Design the bracket that ties a tall cabinet to the wall, two per cabinet, 2,000 a year.

It fixes to the back of the upper rear rail, through the back panel, at two pilots 24 mm apart on a level line. They take ST4.2 tapping screws. Take that line and the panel's rear face as zero. The cabinet's top begins 20 mm up, ends 35 mm up and sticks out 4.4 mm behind the panel. The wall is 25 mm behind the panel, because of the skirting board.

The owner levels the cabinet first, then drills the wall with an 8 mm bit through the bracket and drives the screw, with a washer wider than the bracket's hole under its head, working over the top with a cordless driver. Allow 25 mm above the top for that, and some height adjustment. A child pulling the top forward puts 100 N on each bracket, but 320 N on one at worst.

The bracket starts on the panel, steps back 25 mm to the wall and rises above the top, so it is a Z. I laser cut it from 4 mm S355MC, 45 mm wide, fold it twice, tumble it and powder coat it.

The step's upper side is 18 mm above the screws, which leaves 2 mm under the cabinet's top. The upper leg's slot, 8.5 × 22 mm and centred at 67 mm, passes the drill and puts the wall screw 25 to 39 mm above the top.

The weakest section is across the two 6.6 mm screw holes: 31.8 mm of width, 84.8 mm³. With the wall screw at the top of its slot, 100 N × 74 mm gives 87 MPa and 320 N gives 279 MPa, against 355 MPa yield. In 3 mm S235 with 5 mm holes, 320 N would give 451 MPa, 1.9 times yield. Below the screws, a 13 mm tail bears on the panel. By that lever each screw pulls about 335 N, and 1,070 N at worst. A tapping screw in the rail's 1 mm wall holds only about 0.45 × 4.2 mm × 1 mm × 360 MPa = 680 N, so the screws are M6 × 16, and I ask the rail's designer to open the two pilots to 9 mm and set flush M6 rivet nuts in them. Screws and nuts are to be tested in that wall at 1,070 N each.

The model, in CadQuery:

```python
"""Wall bracket, laid on its panel side: Y points up the cabinet and Z to the wall, from the line of the screws and the panel's rear face."""

import cadquery as cq

PLATE = 4  # S355MC
CORNER_R = 2
M6_CLEAR = 6.6  # the screws go into rivet nuts in the rail
BRACKET_W = 45
BRACKET_HOLES = 24
SKIRTING = 25
BRACKET_TAIL, BRACKET_KNEE, BRACKET_UP = 13, 18, 85  # from the bracket's own screws
ANCHOR_UP, ANCHOR_SLOT, ANCHOR_HOLE = 67, 22, 8.5  # upright slot that passes an 8 mm drill and wall plug

z = SKIRTING - PLATE

# Sheet bent at an inside radius of one thickness
bracket = (
    cq.Workplane("YZ")
    .moveTo(-BRACKET_TAIL, 0)
    .lineTo(BRACKET_KNEE - 2 * PLATE, 0)
    .tangentArcPoint((2 * PLATE, 2 * PLATE))
    .lineTo(BRACKET_KNEE, z - PLATE)
    .tangentArcPoint((PLATE, PLATE))
    .lineTo(BRACKET_UP, z)
    .lineTo(BRACKET_UP, SKIRTING)
    .lineTo(BRACKET_KNEE + PLATE, SKIRTING)
    .tangentArcPoint((-2 * PLATE, -2 * PLATE))
    .lineTo(BRACKET_KNEE - PLATE, 2 * PLATE)
    .tangentArcPoint((-PLATE, -PLATE))
    .lineTo(-BRACKET_TAIL, PLATE)
    .close()
    .extrude(BRACKET_W / 2, both=True)
    .faces("<Y or >Y")
    .edges("|Z")
    .fillet(CORNER_R)
)

holes = (
    cq.Workplane("XY")
    .rarray(BRACKET_HOLES, 1, 2, 1)
    .circle(M6_CLEAR / 2)
    .extrude(PLATE)
)
slot = (
    cq.Workplane("XY", origin=(0, ANCHOR_UP, z))
    .slot2D(ANCHOR_SLOT, ANCHOR_HOLE, 90)
    .extrude(PLATE)
)

result = bracket.cut(holes).cut(slot)
```
